Main half of the drive housing in a toy robot's foot. A lid closes it on the leg's middle plane. Places are (behind the leg's centreline, above the floor); depths go into this half; mm.
- Motor: can 20.1 x 15.1 x 25, axis in the plane, flats parallel to it. Front face centred at (10.20, 47.20), shaft down, the axis leaning 12° forward as it rises. Bosses on its ends: front Ø6.15 x 1.6, rear Ø10 x 2.
- Gear pins Ø1.5, with pin and gear depths: (13.14, 33.40) 5.4, 3.4; (5.44, 26.94) 9.6, 7.1; (2, 17.5) 13.4, 11.1; (-8.05, 17.65) and (12.05, 17.65) 13.4, 11.0. Gears are up to Ø15.7.
- Axles Ø2 at (-18, 10) and (22, 10), 14 deep; tyres Ø20, rims 8 deep, wheel gears Ø11.3, ending 11.1 deep.
- Lid screws, 2 mm: (-4.4, 8), (8.4, 8), (22, 41.8).
- Leg shell: Ø4.5 sockets in line with the axles, rims 12.95 deep.
- Tooth forces to 14 N.
- 400,000 a year.

The shafts must keep their spacing, so one ABS moulding holds one end of every pin in blind holes. All pull straight out of the middle plane.

The gears reach much deeper than the motor, so the case is stepped: 9.6 mm deep round the motor and 12.9 mm over the lower gears, with a 1.3 mm wall. It is thicker under the motor's flats, 2.0 mm, as the pocket there is 7.58 mm deep, and behind the can, 1.9 mm. Four gear pins reach the outer face or go past it. Small caps outside cover their ends, which is cheaper in plastic than a deeper case. Inside, 3.4 mm bosses stop 0.15 to 0.2 mm short of each gear and take its thrust. Corners are R0.65 inside and rounded outside, to keep the wall even.

The motor lies in a pocket that fits its flats, and its front boss sits in a hole, so no screws are needed. Pegs of 4.4 mm carry the axles' ends inside and fit the leg's sockets outside, which puts the wheel load straight into the leg. The openings for wheels and motor lean 3°, where the mould's steel shuts on itself.

CAD program (build123d, mm):

```python
"""Gear case."""

import math
from build123d import *

DRAFT, BOSS_DRAFT, PIN_DRAFT = 1, 0.8, 0.65
SHUT_DRAFT = 3  # at the openings for wheels and motor, where steel shuts on steel
INSIDE_R = 0.65  # half the case's wall
SPIGOT = 0.8  # how far a screw boss enters the other shell
SMALL = dict(d=2.0, long=6, pilot=1.52, boss=4.0, well=4.4, tube=6.6, floor=1.3)  # bosses for 2 x 6 tapping screws
TYRE_D = 20
WHEELS = [(-18, TYRE_D / 2), (22, TYRE_D / 2)]
MODULE = 0.5
MESH_PLAY = 0.05
PINION_Z = 10
GEAR_Z = 30
WHEEL_Z = 20
GEAR_W = 2.4
PINION_W = 4.1
GEAR_PIN = (1.5, 12)
AXLE = (2, 28)
LAST_GEAR, MIDDLE_WAY, CROWN_WAY, MOTOR_WAY = (2, 17.5), 70, 40, 102  # each shaft's direction from the one before
THRUST_D = 3.4
MIDDLE_X, LAST_X, IDLER_X = -3, -7, -11
MOTOR = (20.1, 15.1, 25)
MOTOR_BOSS = 6.15
MOTOR_FACE = 14.1
MOTOR_GRIP = 16
CASE_X, CASE_BULGE, CASE_WALL, CASE_PEG = 9.6, 12.9, 1.3, (4.4, 14.9)
CASE = [(-22.5, 4.6, 2.4), (26.5, 4.6, 2.4), (26.5, 16, 3), (21.8, 26, 1), (25.6, 40, 4), (25, 45, 3), (21.5, 50, 1), (18, 65.2, 2.4), (13.9, 65.9, 1), (11.4, 75.1, 2.4), (-2.3, 72.2, 2.4), (-0.8, 62.8, 1), (-4.3, 60.5, 2.4),
        (0.5, 37, 1), (-4.3, 30.5, 3), (-5, 27.2, 1), (-14, 27.2, 5), (-22.5, 15, 3)]
GEAR_BAY = [*CASE[-5:], *CASE[:6], (21.8, 49.5, 2.4), (-1.1, 44.6, 2.4)]  # the part of it below the motor's face
BULGE = [(-21.9, 5.2, 2.4), (25.9, 5.2, 2.4), (25.9, 15.7, 3), (19.5, 27, 5), (-13.8, 27, 5), (-21.9, 14.8, 3)]
CASE_SCREWS = [(-4.4, 8), (8.4, 8), (22, 41.8)]
X = Vector(1, 0, 0)
Z = Vector(0, 0, 1)
SIDE = Plane.YZ
FAR = 45


def tan(degrees):
    return math.tan(math.radians(degrees))


def polar(r, degrees, at=(0, 0)):
    return at[0] + r * math.cos(math.radians(degrees)), at[1] + r * math.sin(math.radians(degrees))


def bearing(a, b):
    return math.degrees(math.atan2(b[1] - a[1], b[0] - a[0]))


def rect(u0, u1, v0, v1, *radius):
    return [(u0, v0, *radius), (u1, v0, *radius), (u1, v1, *radius), (u0, v1, *radius)]


def outline(points, grow=0.0):
    """A closed wire through corners (u, v) or (u, v, radius), grown outward."""
    corners = [Vector(*p[:2]) for p in points]
    ring = list(zip(corners[-1:] + corners[:-1], corners, corners[1:] + corners[:1]))
    turn = math.copysign(1, sum(b.X * c.Y - c.X * b.Y for _, b, c in ring))
    bends = []
    for (a, b, c), point in zip(ring, points):
        come, go = (b - a).normalized(), (c - b).normalized()
        tip = b + (come + go).cross(Z) * (turn * grow / (1 + come.dot(go)))
        r = max(point[2] + math.copysign(1, come.cross(go).Z * turn) * grow, 0.15) if len(point) > 2 else 0
        half = math.acos(come.dot(go)) / 2
        bends.append((tip - come * r * math.tan(half), tip + (go - come).normalized() * (r / math.cos(half) - r), tip + go * r * math.tan(half)))
    edges = []
    for bend, following in zip(bends, bends[1:] + bends[:1]):
        edges += [Edge.make_three_point_arc(*bend)] if (bend[0] - bend[2]).length > 1e-6 else []
        edges.append(Edge.make_line(bend[2], following[0]))
    return Wire(edges)


def tiers(plane, points, levels, shape=outline):
    """An outline carried along the plane's normal through levels of (height, growth)."""
    return Solid.make_loft([plane.offset(h) * shape(points, grow) for h, grow in levels], ruled=True)


def slab(plane, points, start, end, draft=DRAFT, grow=0.0, shape=outline):
    """An outline extruded from start to end; it narrows by the draft, or widens if that is negative."""
    return tiers(plane, points, [(start, grow), (end, grow - abs(end - start) * tan(draft))], shape)


def eased(body, toward, radius):
    """Rounds the edge of the face that lies furthest in a direction."""
    return body.fillet(radius, body.faces().sort_by(Axis((0, 0, 0), toward))[-1].edges())


def turned(plane, at, profile, grow=0.0):
    """A profile of (radius, height) revolved about the plane's normal through a point."""
    return plane * Solid.revolve(Plane.XZ * Face(outline(profile, grow)), 360, Axis.Z).rotate(Axis.Z, 37).translate((*at, 0))


def peg(plane, at, d, start, end, draft=0.0):
    """A round from start to end, d across at its start; it narrows by the draft, or widens if that is negative."""
    return turned(plane, at, [(0, start), (d / 2, start), (d / 2 - abs(end - start) * tan(draft), end), (0, end)])


def cut(*bodies):
    add(bodies, mode=Mode.SUBTRACT)


def hollow(room, *standing):
    """Cores the piece out, leaving the bosses and ribs that stand in the room."""
    cut(room.cut(*standing) if standing else room)


def tube(plane, at, d, bore, start, end, draft=BOSS_DRAFT):
    """A cored boss that thickens from its free end at start."""
    long = abs(end - start)
    return turned(plane, at, [(bore / 2, start), (d / 2, start), (d / 2 + long * tan(draft), end), (bore / 2 - long * tan(PIN_DRAFT), end)])


def rib(plane, points, start, end):
    """A rib that thickens from its free edge at start."""
    return slab(plane, points, start, end, -BOSS_DRAFT)


def post(plane, at, size, side, level=0.0):
    """The boss that a screw bites into, from its free end at level out to the shell on that side."""
    return tube(plane, at, size["boss"], size["pilot"], level, side * FAR)


def tied(plane, at, size, side, toward, level=0.0, web=2.4):
    """A post with a web to the wall that lies toward an angle."""
    corners = [polar(across, toward + 90, polar(along, toward, at)) for along, across in rect(1.2, 9, -web / 2, web / 2)]
    return post(plane, at, size, side, level).fuse(rib(plane, corners, level + 0.6 * side, 25 * side))


def spigots(plane, places, size, side, level=0.0):
    """Lengthens the posts into the other shell, and clears their pilot holes."""
    add([peg(plane, at, size["boss"] - 0.1, level - side * SPIGOT, level + side * 0.5, -DRAFT) for at in places])
    cut(*[peg(plane, at, size["pilot"] + 0.08, level - side * 2, level + side * (size["long"] - size["floor"]), PIN_DRAFT) for at in places])


STAGE = MODULE * (PINION_Z + GEAR_Z) / 2 + MESH_PLAY
MIDDLE_GEAR = polar(STAGE, MIDDLE_WAY, LAST_GEAR)
CROWN_GEAR = polar(STAGE, CROWN_WAY, MIDDLE_GEAR)


def idler_at(wheel):
    """Above the line from the last pinion to a wheel, in mesh with both."""
    span, last = math.dist(LAST_GEAR, wheel), MODULE * (GEAR_Z + WHEEL_Z) / 2 + MESH_PLAY
    lift = math.degrees(math.acos((STAGE**2 + span**2 - last**2) / (2 * STAGE * span)))
    return polar(STAGE, bearing(LAST_GEAR, wheel) + math.copysign(lift, wheel[0] - LAST_GEAR[0]), LAST_GEAR)


IDLERS = [idler_at(wheel) for wheel in WHEELS]
CROWN_BACK = 4.7
CROWN_END = MIDDLE_X - 0.4
IDLER_HUB = 3.4
PINS = [(CROWN_GEAR, -5.4, CROWN_END, CROWN_BACK), (MIDDLE_GEAR, -9.6, MIDDLE_X - PINION_W, MIDDLE_X + GEAR_W), (LAST_GEAR, -13.4, LAST_X - PINION_W, LAST_X + GEAR_W), *[(at, -13.4, IDLER_X, IDLER_X + IDLER_HUB) for at in IDLERS]]


def along_motor(points):
    """From (across, along the motor's axis from its face) to the case's y and z."""
    return [(*polar(p[0], MOTOR_WAY - 90, polar(MOTOR_FACE + p[1], MOTOR_WAY, CROWN_GEAR)), *p[2:]) for p in points]


MOTOR_PLANE = Plane(SIDE.from_local_coords(along_motor([(0, 0)])[0]), X, SIDE.from_local_coords(polar(1, MOTOR_WAY)))


def case_openings(side, grow=0.0):
    """The ways for the wheels and for the motor's rear end. Each has its size at its far end, and widens toward the seam."""
    _, flats, long = MOTOR
    rooms = [(TYRE_D + 0.8, CASE_X - CASE_WALL)] + [(MODULE * WHEEL_Z + 2.3, CASE_BULGE - CASE_WALL)] * (side < 0)
    ways = [(rect(-14, 14, MOTOR_GRIP, long), flats / 2 + 0.03), (rect(-9, 9, long - 1, long + 6), 5.2)]
    wheels = [peg(SIDE, at, across + 2 * grow, side * (end + grow), -side, -SHUT_DRAFT) for across, end in rooms for at in WHEELS]
    return wheels + [slab(SIDE, along_motor(way), side * (end + grow), -side, -SHUT_DRAFT, grow) for way, end in ways]


def case_shell(side, *standing):
    (d, flats, long), inside = MOTOR, CASE_X - CASE_WALL
    body, room = eased(slab(SIDE, CASE, 0, side * CASE_X), X * side, INSIDE_R + CASE_WALL), eased(slab(SIDE, GEAR_BAY, -side, side * inside, grow=-CASE_WALL), X * side, INSIDE_R)
    if side < 0:
        caps = [peg(SIDE, at, 4.6, -inside, min(start - 1, 0.2 - CASE_BULGE), DRAFT) for at, start, *_ in PINS[1:]]
        body = body.fuse(eased(slab(SIDE, BULGE, -inside + 1, -CASE_BULGE), -X, INSIDE_R + CASE_WALL), *caps)
        room = room.fuse(eased(slab(SIDE, BULGE, -inside + 1, CASE_WALL - CASE_BULGE, grow=-1.25), -X, INSIDE_R))
    add(body)
    bosses = [peg(SIDE, at, 3.4, *((high + 0.15, inside + 0.5) if side > 0 else (low - 0.15, -20)), -DRAFT) for at, _, low, high in PINS]
    hollow(room, *standing, *bosses * (side < 0))
    if side > 0:
        add(bosses)
    cut(eased(slab(SIDE, along_motor(rect(-d / 2, d / 2, 0, long - 2, INSIDE_R + 0.1)), side * (flats / 2 + 0.03), -side, -BOSS_DRAFT), X * side, INSIDE_R))
    cut(peg(MOTOR_PLANE, (0, 0), MOTOR_BOSS + 0.1, -2, 1))
    for opening in case_openings(side):
        cut(opening)
    add([peg(SIDE, at, *((CASE_PEG[0] + 1.8, CASE_BULGE, inside) if side > 0 else (THRUST_D, IDLER_X - 0.3, -12)), -DRAFT) for at in WHEELS])
    add([turned(SIDE, at, [(0, side * 12), (CASE_PEG[0] / 2 + 0.03, side * 12), (CASE_PEG[0] / 2, side * (CASE_PEG[1] - 0.4)), (CASE_PEG[0] / 2 - 0.3, side * CASE_PEG[1]), (0, side * CASE_PEG[1])]) for at in WHEELS])
    shafts = [(at, AXLE, -AXLE[1] / 2) for at in WHEELS] + [(at, GEAR_PIN, start) for at, start, *_ in PINS]
    cut(*[peg(SIDE, at, d + 0.02, *(start - 0.05, start + long + 0.05)[::-side], -PIN_DRAFT) for at, (d, long), start in shafts])


with BuildPart() as case:
    case_shell(-1, *[tied(SIDE, at, SMALL, -1, toward) for at, toward in zip(CASE_SCREWS, (-90, -90, 0))])
    spigots(SIDE, CASE_SCREWS, SMALL, -1)

result = case.part
```
